- Second wheel of the gear pair that turns a palletizing robot's waist. Cables pass through its middle.
- Datum: the face on which it sits, on its own axis.
- Mating pinion: 32 teeth, module 2.5, 20°, 30 mm wide, with its axis 185 mm away. Its teeth start 3 mm below the datum.
- Reducer input sleeve: 100 mm spigot through the wheel, with six M8 threads on a 128 mm circle below the datum.
- Above: the inner ring of a 100 x 125 x 13 mm ball bearing, which must be supported at 30 mm. The housing's roof is also at 30 mm.
- Peak torque 220 N m, at up to 712 rpm, in grease.
- Play shows at the gripper, 2.8 m out, after a further 35.61:1 reduction.
- 200 a year.

The centre distance fixes the teeth: 2 × 185 / 2.5 - 32 = 116.

Peak torque puts 220 / 0.145 = 1,520 N on the teeth. At 24 mm wide, their root stress is about 1,520 / (24 × 2.5 × 0.44) = 58 MPa. Wear matters more than breakage, so the wheel is 42CrMo4, turned, hobbed and hardened at the teeth. The pinion overlaps it by 3 mm on each side, so small errors in height don't narrow the contact.

Each tooth is thinned by 0.1 mm. If the pinion's are too, the play is 0.2 mm at the pitch circle, or 0.2 / 145 / 35.61 × 2,800 = 0.1 mm at the gripper.

A 107 mm hub rises 6 mm above the teeth and supports only the bearing's inner ring. The screw heads sink 9 mm, so nothing touches the roof.

CAD program (FreeCAD, mm):

```python
"""Centre gear."""

import math
import FreeCAD as App
import Part
from FreeCAD import Vector

LEAD_IN = 1
CLEAR = {3: 3.4, 4: 4.5, 5: 5.5, 6: 6.6, 8: 9, 10: 11, 12: 13.5, 16: 17.5, 24: 28}
HEAD = {3: 5.5, 4: 7, 5: 8.5, 6: 10, 8: 13, 10: 16, 12: 18, 16: 24}
MODULE = 2.5
GEAR_TEETH = 116
BACKLASH = 0.1
GEAR_Z, GEAR_WIDE, GEAR_BORE, GEAR_BOLTS = 390, 24, 100, (128, 6, 0)
ROOF_UNDER = 420


def radial(centre, length, angle):
    return Vector(centre[0] + length * math.cos(math.radians(angle)), centre[1] + length * math.sin(math.radians(angle)), 0)


def circle_of(bolts, centre=(0, 0)):
    across, count, first = bolts
    return [radial(centre, across / 2, first + 360 * k / count) for k in range(count)]


def rod(d, low, high, at=(0, 0)):
    return Part.makeCylinder(d / 2, high - low, Vector(at[0], at[1], low))


def bore(d, mouth, floor, lead=LEAD_IN):
    """The room of a machined seat, with a lead-in at its mouth."""
    lead_in = Part.makeCone(d / 2 + lead, d / 2, lead, Vector(0, 0, mouth))
    return lead_in.fuse(rod(d, mouth + lead, floor))


def sunk(size, spots, mouth, seat, end):
    """The rooms of counterbored holes for socket screws."""
    return [rod(HEAD[size] + 1, seat, mouth, at).fuse(rod(CLEAR[size], end, seat, at)) for at in spots]


def gear_outline(teeth):
    """Involute teeth of 20 degrees, the first on +X."""
    pitch_r, pressure = MODULE * teeth / 2, math.radians(20)
    base_r, root, tip = pitch_r * math.cos(pressure), pitch_r - 1.25 * MODULE, pitch_r + MODULE

    def flank(k, side, r):
        roll = math.acos(min(base_r / r, 1))
        half = (math.pi * MODULE / 2 - BACKLASH) / (2 * pitch_r) + math.tan(pressure) - pressure - math.tan(roll) + roll
        return radial((0, 0), r, 360 * k / teeth + side * math.degrees(half))

    edges, foot = [], pitch_r - 0.8 * MODULE
    for k in range(teeth):
        up = [flank(k, -1, r) for r in (root, foot, pitch_r, tip)]
        down = [flank(k, 1, r) for r in (tip, pitch_r, foot, root)]
        edges += [
            Part.LineSegment(up[0], up[1]).toShape(),
            Part.Arc(up[1], up[2], up[3]).toShape(),
            Part.LineSegment(up[3], down[0]).toShape(),
            Part.Arc(down[0], down[1], down[2]).toShape(),
            Part.LineSegment(down[2], down[3]).toShape(),
            Part.LineSegment(down[3], flank((k + 1) % teeth, -1, root)).toShape(),
        ]
    return Part.Face(Part.Wire(edges))


GEAR_SINK, GEAR_HUB, GEAR_HIGH = 9, 107, ROOF_UNDER - GEAR_Z  # the hub is the shoulder of the roof bearing


def make_centre_gear():
    gear = gear_outline(GEAR_TEETH).extrude(Vector(0, 0, GEAR_WIDE))
    gear = gear.fuse(rod(GEAR_HUB, GEAR_WIDE, GEAR_HIGH)).removeSplitter()
    gear = gear.cut(bore(GEAR_BORE, 0, GEAR_HIGH))
    return gear.cut(sunk(8, circle_of(GEAR_BOLTS), GEAR_WIDE, GEAR_WIDE - GEAR_SINK, 0))


result = make_centre_gear()
Part.show(result)
```
